- Closes the top and right side of a fume duct under a laser cutting table.
- Datum: underside of the duct's floor, on its centreline.
- The floor is 240 mm wide and 2 mm thick. Its own left wall, with the outer face at 120 mm, ends at a height of 155 mm.
- The duct is 4159 mm long and is covered in two equal lengths.
- It passes openings 241 mm wide. Cross tubes run above it, with their undersides at 185 mm.
- Loose slag shields of about 7 kg lie on its two upper corners.
- Hot fume and light suction inside; joints must be tight.
- 300 a year.

Hot fume and a 7 kg shield ask for little strength but for tight joints, so this is 2 mm DC01 with two bends, welded to the floor.

The right wall comes down 178 mm and stands on the floor, flush with its edge. On the left a 25 mm skirt meets the floor's own wall edge to edge at 155 mm. Both upper corners are therefore bends with a 4 mm outer radius, not weld seams, and the shields rest on smooth corners. Both long seams can be reached from outside.

The top lies at 180 mm, 5 mm below the cross tubes, and the 240 mm width leaves 0.5 mm a side in the openings. A weld bead can stand prouder than that, so both long seams are ground flush where they pass an opening. Each length is 2079.5 mm, and the two butt in the middle. This seam is welded too, before the duct goes in, as a cross tube then covers it. The duct is painted once it is welded.

The model, in CadQuery:

```python
"""Duct roof. One of two lengths. Its top face is z = 0, 180 mm above the underside of the duct's floor"""

import math

import cadquery as cq


def row(count, pitch, mid=0):
    return [mid + pitch * (k - (count - 1) / 2) for k in range(count)]


SKIN = 2  # covers
BED_MID = 2300
UPPER_TUBE = (160, 80, 8)
BAY = 1020
STATIONS = row(5, BAY)
DUCT = (240, 180)
DUCT_SKIRT = 25
DUCT_Y = (BED_MID + STATIONS[0] + SKIN / 2, BED_MID + STATIONS[4] + UPPER_TUBE[0] / 2)

half = DUCT[0] / 2

# each corner is a bend, of one thickness inside
inner, outer = SKIN, 2 * SKIN
bend_x, bend_z = half - outer, -outer
diagonal = math.sqrt(0.5)

result = (
    cq.Workplane("XZ")
    .moveTo(half, SKIN - DUCT[1])
    .lineTo(half, bend_z)
    .threePointArc((bend_x + outer * diagonal, bend_z + outer * diagonal), (bend_x, 0))
    .lineTo(-bend_x, 0)
    .threePointArc((-bend_x - outer * diagonal, bend_z + outer * diagonal), (-half, bend_z))
    .lineTo(-half, -DUCT_SKIRT)
    .lineTo(-half + SKIN, -DUCT_SKIRT)
    .lineTo(-half + SKIN, bend_z)
    .threePointArc((-bend_x - inner * diagonal, bend_z + inner * diagonal), (-bend_x, -SKIN))
    .lineTo(bend_x, -SKIN)
    .threePointArc((bend_x + inner * diagonal, bend_z + inner * diagonal), (half - SKIN, bend_z))
    .lineTo(half - SKIN, SKIN - DUCT[1])
    .close()
    .extrude(-(DUCT_Y[1] - DUCT_Y[0]) / 2)
)
```
